This silver cover closes a toy quadcopter's nose above its camera. Dimensions are in mm from the ground under the craft's centre: x left, y aft, z up.

1. Meet the rear body flush at y −29.6, where it is 28 wide at z 61.8 and crowned to z 64. The joint then slants down each flank to y −11, z 38.6, and returns to y −26, z 32.5. The rear body's edge stands 0.3 behind the top of this line and 0.1 below its return.
2. Catch behind two ribs under the rear body: x ±9.4, 3 wide, lower edge z 59.9, rear face y −22.
3. Two 1.4 mm screws at x ±6.5, z 59.5 pass through a circuit board, front face y −64, into a bracket.
4. Frame a window over an infrared emitter (2.85, 60.2) and its receiver (−2.55, 59.2), and on each side of it a light guide over a lamp (x ±9.3, z 55.2). Block direct light between emitter and receiver. A soft black sleeve round the emitter, 3.6 wide, also runs from the board to the window. The window's inside lies at y −71.15 at z 56.7, and y −68.75 at z 63.2.
5. Clear the camera's cheeks, whose top lies at z 48 as far aft as y −56, then slopes down to their rear end at y −36.4, z 35.2.
6. Make 100,000 yearly.

The rear has to hold without visible screws, and the front has to clamp a board. I mould the cover in ABS with 1.1 mm walls and paint it silver.

Two tongues, 3 mm wide and 1.1 mm thick, slide under the rear body. Each must dip 0.7 mm to pass its rib, over a free length of 7.7 mm: 1.5 x 1.1 x 0.7 / 7.7² = 2% strain, which ABS takes for a few fittings.

In front, a web at y −66.5 forms the window's seat. Two ribs behind it bear on the board. Their draft takes them from 0.04 mm of squeeze at the board's top edge, z 63.2, to bare contact at the screws, so the screws clamp the board instead of bending the web. Their heads sit in the recess, where the window hides them.

A wall 1.1 mm thick stands between emitter and receiver and ends 0.2 mm short of the window, so it never props the window off its seat. One long slot serves both lamps and leaves the sill below it free to spring when the window snaps in.

The part in build123d (millimetres):

```python
"""Nose cover. The silver cover ahead of the seam, with the bevelled frame of the window."""

import functools
import math
from build123d import *

WALL = 1.1
RIB_DRAFT = 0.6
GAP = 0.1
CLEAR_D = 1.6
WELL_D = 3
LIP_Z = 33
TAIL_Y, TAIL_Z = 62.3, 29
FUSELAGE = [(-70, 13.5, 11.7, 65.6, 66.9), (-48, 15.1, 13, 63.9, 65.7), (-29, 16.2, 14, 61.8, 64), (-10, 16.6, 13.9, 59.9, 62.3),
            (10, 16.4, 13.2, 57.5, 59.9), (32, 15.4, 12.1, 54.4, 56.6), (48, 14.3, 11.1, 52.1, 54), (66, 13.1, 10, 49.5, 51.1)]
EDGE_R = 1.6
TAIL_SLOPE = 19
SEAM_Y = -29.6
SEAM = [(SEAM_Y, 70), (SEAM_Y, 61.8), (-11, 38.6), (-18, 35.4), (-26, 32.5)]  # y, z
NOSE_Y, CHIN_Z = -69.5, 52
NOSE_BEVEL = (3.4, 3, 1.5)  # depth, width at the sides, height at the top
NOSE_APEX = (-56, 48)
WEB_Y = -66.5  # the window's seat
OPENING_LOW, OPENING_HIGH, OPENING_CROWN = (11, 53.1), (10.2, 63.9), 64.8  # half width, height
NOSE_SCREW_X = 6.5
NOSE_SCREW_Z = 59.5
LAMP_X, LAMP_Z = 9.3, 55.2
SENSOR_HALF = 4.7
SENSOR_Z = (53.4, 63.3)
BAFFLE_X, BAFFLE_EDGE = (-0.25, 0.85), [(-69.8, 55.2), (-70.95, 56.7), (-68.55, 63.2)]  # its edge follows the inside of the window: y, z
NOSE_SEAT_Y = WEB_Y + 0.5  # the heads of the nose's screws lie here
TONGUE_X, TONGUE_Z, TONGUE_W, TONGUE_L, TONGUE_BARB = 9.4, 59.8, 3, 9.6, 0.8
KEEPER_Y = -22
CHEEK_REAR_Y = -36.4
CHEEK_REAR_Z = 35.2
NOSE_BOARD_Y = -63
NOSE_BOARD_T = 1


def across(axis, level, way=1):
    """The plane square to an axis at that level, looking along the axis or against it."""
    normal = Vector(*(way * (axis == name) for name in "xyz"))
    return Plane(origin=normal * (way * level), x_dir=(0, 1, 0) if axis == "x" else (1, 0, 0), z_dir=normal)


def spot(axis, level, u, v):
    """The point at that level of an axis; u and v are the other two coordinates, in the order x, y, z."""
    return Vector(*{"x": (level, u, v), "y": (u, level, v), "z": (u, v, level)}[axis])


def profile(axis, level, corners, way=1):
    """A sketch through corners (u, v) or (u, v, radius), square to an axis."""
    plane = across(axis, level, way)
    flat = [plane.to_local_coords(spot(axis, level, *corner[:2])) for corner in corners]
    turning = sum(a.X * b.Y - b.X * a.Y for a, b in zip(flat, flat[1:] + flat[:1]))
    with BuildSketch(plane) as sketch:
        Polygon(*[(p.X, p.Y) for p in flat[::1 if turning > 0 else -1]], align=None)
        for point, corner in zip(flat, corners):
            if len(corner) > 2 and corner[2]:
                fillet(sketch.vertices().sort_by_distance(point)[0], corner[2])
    return sketch.sketch


def pad(axis, corners, start, end, draft=0):
    """A profile extruded along an axis from start to end, narrowing by the draft."""
    with BuildPart() as part:
        extrude(profile(axis, start, corners, 1 if end > start else -1), amount=abs(end - start), taper=draft)
    return part.part


def pin(axis, at, diameter, start, end, draft=RIB_DRAFT):
    """A round boss or core pin along an axis, of that diameter at its start."""
    plane = across(axis, start, 1 if end > start else -1)
    plane.origin = spot(axis, start, *at)
    length = abs(end - start)
    with BuildPart(plane) as part:
        if draft:
            Cone(diameter / 2, diameter / 2 - length * slope(draft), length, align=STANDING)
        else:
            Cylinder(diameter / 2, length, align=STANDING)
    return part.part


def span(u0, u1, v0, v1, radius=0):
    return [(u0, v0, radius), (u1, v0, radius), (u1, v1, radius), (u0, v1, radius)]


def slope(angle):
    return math.tan(math.radians(angle))


def polar(radius, angle, centre=(0, 0)):
    return centre[0] + radius * math.cos(math.radians(angle)), centre[1] + radius * math.sin(math.radians(angle))


STANDING = (Align.CENTER, Align.CENTER, Align.MIN)
SIDES = (1, -1)
FAR = 100


def fuselage_section(y, waist, top, edge, crown, inset=0, low=TAIL_Z):
    """Leaning flanks under a crowned back."""
    foot = waist + (waist - top) * (LIP_Z - low) / (edge - LIP_Z) - inset
    top, edge, crown = top - inset * 0.9, edge - inset * 0.85, crown - inset
    with BuildSketch(across("y", y, -1)) as sketch:
        with BuildLine():
            Polyline((top, edge), (foot, low), (-foot, low), (-top, edge))
            ThreePointArc((-top, edge), (0, crown), (top, edge))
        make_face()
        fillet(sketch.vertices().group_by(Axis.Y)[-1], max(EDGE_R - max(inset, 0), 0.4))
    return sketch.sketch


def tail_plane(inset=0):
    """The sloping tail face; its Z points out of the craft."""
    out = Vector(0, *polar(1, TAIL_SLOPE))
    return Plane(Vector(0, TAIL_Y, TAIL_Z) - out * inset, x_dir=(-1, 0, 0), z_dir=out)


@functools.cache
def fuselage(inset=0):
    """The upper body from nose to tail, or with an inset the room in it."""
    with BuildPart() as part:
        loft([fuselage_section(*row, inset, TAIL_Z - 4 * bool(inset)) for row in FUSELAGE])
        split(bisect_by=tail_plane(inset), keep=Keep.BOTTOM)
        if not inset:
            tail = part.faces().sort_by_distance(tail_plane().from_local_coords((0, 12, 1)))[0]
            fillet([edge for edge in tail.edges() if edge.center().Z > TAIL_Z + 1], 0.9)
    return part.part


def nose_line(gap):
    """The nose cover's side in y and z, from the top of its seam round to the rear edge of the cheek, grown by the gap."""
    return [*((y + gap * (1.6 if k == 2 else k < 2), z - gap * (k > 1) / 3) for k, (y, z) in enumerate(SEAM)), (CHEEK_REAR_Y + GAP, 30.7 - gap / 3)]


def opening(y, inset=0):
    """The nose's opening, for the window and the two light guides."""
    (low_x, low_z), (high_x, high_z) = OPENING_LOW, OPENING_HIGH
    with BuildSketch(across("y", y, -1)) as sketch:
        with BuildLine():
            Polyline((high_x - inset, high_z - inset), (low_x - inset, low_z + inset), (inset - low_x, low_z + inset), (inset - high_x, high_z - inset))
            ThreePointArc((inset - high_x, high_z - inset), (0, OPENING_CROWN - inset), (high_x - inset, high_z - inset))
        make_face()
        fillet(sketch.vertices(), 0.8 - inset)
    return sketch.sketch


NOSE_SIDE = [*nose_line(0), (CHEEK_REAR_Y + GAP, CHEEK_REAR_Z + GAP), (NOSE_APEX[0], NOSE_APEX[1] + 0.15), (WEB_Y + WALL + 0.2, CHIN_Z), (NOSE_Y, CHIN_Z), (NOSE_Y, 70)]


def nose_bevel():
    """What the bevel round the window takes off the nose."""
    (_, waist, top, edge, crown), (depth, side, drop) = FUSELAGE[0], NOSE_BEVEL
    with BuildPart() as part:
        add(pad("y", span(-20, 20, 40, 70), NOSE_Y - 1, NOSE_Y + 1.4 * depth))
        loft([fuselage_section(NOSE_Y + t * depth, waist - side * (0.9 - t), top - side * (0.7 - t * 0.8), edge - drop * (1 - t), crown - drop * (1.1 - t)) for t in (-0.5, 1.5)], ruled=True, mode=Mode.SUBTRACT)
    return part.part


def baffle():
    """The wall between the infrared emitter and its receiver, out to the window."""
    low, high = BAFFLE_EDGE[0][1], BAFFLE_EDGE[-1][1]
    with BuildPart() as part:
        add(pad("y", span(*BAFFLE_X, low, high), WEB_Y, NOSE_Y - 2, RIB_DRAFT))
        add(pad("x", [(WEB_Y, low), *BAFFLE_EDGE, (WEB_Y, high)], -SENSOR_HALF, SENSOR_HALF), mode=Mode.INTERSECT)
    return part.part


def web_openings():
    """The window's recess, and the openings behind it for sensor, lamps and screws."""
    through = (WEB_Y, WEB_Y + WALL + 0.3)
    with BuildPart() as part:
        extrude(opening(WEB_Y), amount=6)
        add(pad("y", span(-SENSOR_HALF, SENSOR_HALF, LAMP_Z, SENSOR_Z[1], 0.6), *through))
        add(pad("y", span(-LAMP_X - 1.2, LAMP_X + 1.2, SENSOR_Z[0], LAMP_Z + 1.7, 0.6), *through))  # one slot for both lamps leaves the sill free to spring
        add([pin("y", (side * NOSE_SCREW_X, NOSE_SCREW_Z), d, WEB_Y, end, 0) for side in SIDES for d, end in ((CLEAR_D, NOSE_BOARD_Y), (WELL_D, NOSE_SEAT_Y))])
        add([pad("y", span(*BAFFLE_X, BAFFLE_EDGE[0][1], 70), *through), baffle()], mode=Mode.SUBTRACT)
    return part.part


with BuildPart() as room:
    add(fuselage(WALL))
    add(pad("x", [(WEB_Y + WALL - 0.05, CHIN_Z - 1), (WEB_Y + WALL + 0.1, 67), (-FAR, 67), (-FAR, CHIN_Z - 1)], -20, 20), mode=Mode.SUBTRACT)
    # Ribs that bear on the nose board, with a lead-in at their feet
    face = NOSE_BOARD_Y - NOSE_BOARD_T + 0.08
    with BuildPart(mode=Mode.SUBTRACT):
        add([pad("z", span(side * NOSE_SCREW_X - 1.8, side * NOSE_SCREW_X + 1.8, WEB_Y, face), 67, NOSE_SCREW_Z - 2.2, RIB_DRAFT) for side in SIDES])
        add(pad("x", [(face, NOSE_SCREW_Z - 0.9), (face - 1, NOSE_SCREW_Z - 2.3), (face, NOSE_SCREW_Z - 2.3)], -20, 20), mode=Mode.SUBTRACT)
    add(pad("z", span(*BAFFLE_X, WEB_Y, face - 0.2), 67, BAFFLE_EDGE[0][1] + 0.2, RIB_DRAFT), mode=Mode.SUBTRACT)
with BuildPart() as part:
    add(fuselage())
    add(pad("x", NOSE_SIDE, -20, 20), mode=Mode.INTERSECT)
    add([nose_bevel(), room.part], mode=Mode.SUBTRACT)
    add(web_openings(), mode=Mode.SUBTRACT)
    add(baffle())
    # Tongues that slide under the rear body and snap behind its ribs
    catch, tip = KEEPER_Y + GAP, SEAM_Y + TONGUE_L
    tongue = [(SEAM_Y - 3, TONGUE_Z + 2.7), (SEAM_Y, TONGUE_Z + 2.7), (SEAM_Y, TONGUE_Z), (catch, TONGUE_Z), (catch, TONGUE_Z + TONGUE_BARB), (catch + 0.3, TONGUE_Z + TONGUE_BARB),
              (tip, TONGUE_Z - 0.2), (tip, TONGUE_Z - WALL), (SEAM_Y - 1.3, TONGUE_Z - WALL)]
    add([pad("x", tongue, side * TONGUE_X - TONGUE_W / 2, side * TONGUE_X + TONGUE_W / 2) for side in SIDES])

result = part.part
```
